Two arms and a crossbar form the prop that holds up a lounger's backrest. Design the arm; we use 3,000 a year. Measure from its pivot, a 10 mm pin that sticks 30 mm out of the backrest's rail. Keep 3 mm from that rail.

The crossbar is 30 mm wide along the arm and 19 mm thick, and its far edge lies 398 mm from the pivot. Arm and bar must be flush, since they fold up together behind the backrest. The backrest's slats pass 16 mm from the pivot's axis, and the arm swings through more than a quarter turn without touching them.

A sitter pushes 525 N along the arm. The bar also bends the joint in the plane of the prop, by an estimated 18 Nm. Outdoors, no springs, no rust.

The arm is a strut, 25 × 19 mm in teak. Buckling isn't close: π² × 11,000 × 14,300 / 398² is about 9,800 N, against 525 N.

The joint to the bar matters more. A tenon 7 mm thick, 25 mm wide and 30 mm long goes into a slot in the bar, glued on both faces and held by a 6 mm peg. The 18 Nm acts across the tenon's 25 mm width: over 7 × 25² / 6 = 730 mm³ that is 25 MPa.

Past the pivot, 13 mm of wood remains beyond the centre of the 10.5 mm hole. A square end would sweep a 16.1 mm radius and touch the slats; rounded 8 mm, it sweeps 13.2 mm. The 25 mm width leaves 2 mm of play on the pin. The arm is sawn, routed from both faces and drilled in a jig.

CAD program (FreeCAD, mm):

```python
"""Prop arm."""

import FreeCAD as App
import Part
from FreeCAD import Vector

RUNNING_FIT = 0.5
PROP_L = 398
PROP_T, ARM_W, PROP_EDGE = 19, 25, 3
BAR_W = 30  # the crossbar's width, and so the tenon's length
ARM_TAIL, ARM_TAIL_R = 13, 8
BRIDLE_T = 7  # each arm's tenon, glued and pegged in a slot of the bar
PROP_PEG_D = 6
PEG_FIT = 0.1
PIVOT_D = 10

tenon = Part.makeBox(
    BAR_W, ARM_W, BRIDLE_T, Vector(-PROP_L, -ARM_W / 2, -BRIDLE_T / 2)
)
section = Part.makeBox(
    2 * PROP_L, ARM_W, PROP_T, Vector(-PROP_L, -ARM_W / 2, -PROP_T / 2)
)
section = section.makeFillet(
    PROP_EDGE, [e for e in section.Edges if e.BoundBox.XLength > 1]
)
pivot = Part.makeCylinder(
    (PIVOT_D + RUNNING_FIT) / 2, 2 * ARM_W, Vector(0, -ARM_W, 0), Vector(0, 1, 0)
)
peg = Part.makeCylinder(
    (PROP_PEG_D + PEG_FIT) / 2, 2 * PROP_T, Vector(BAR_W / 2 - PROP_L, 0, -PROP_T)
)

arm = Part.makeBox(
    PROP_L - BAR_W + ARM_TAIL,
    ARM_W,
    PROP_T,
    Vector(BAR_W - PROP_L, -ARM_W / 2, -PROP_T / 2),
)
tail_edges = [
    e
    for e in arm.Edges
    if e.BoundBox.YLength > 1 and e.BoundBox.Center.x > ARM_TAIL - 0.01
]
# only the edges across the arm, not the upright ones
tail_edges = [e for e in tail_edges if e.BoundBox.ZLength < 1]
arm = arm.makeFillet(ARM_TAIL_R, tail_edges)
arm = arm.fuse(tenon).common(section).cut(pivot).cut(peg).removeSplitter()

result = arm
Part.show(result)
```
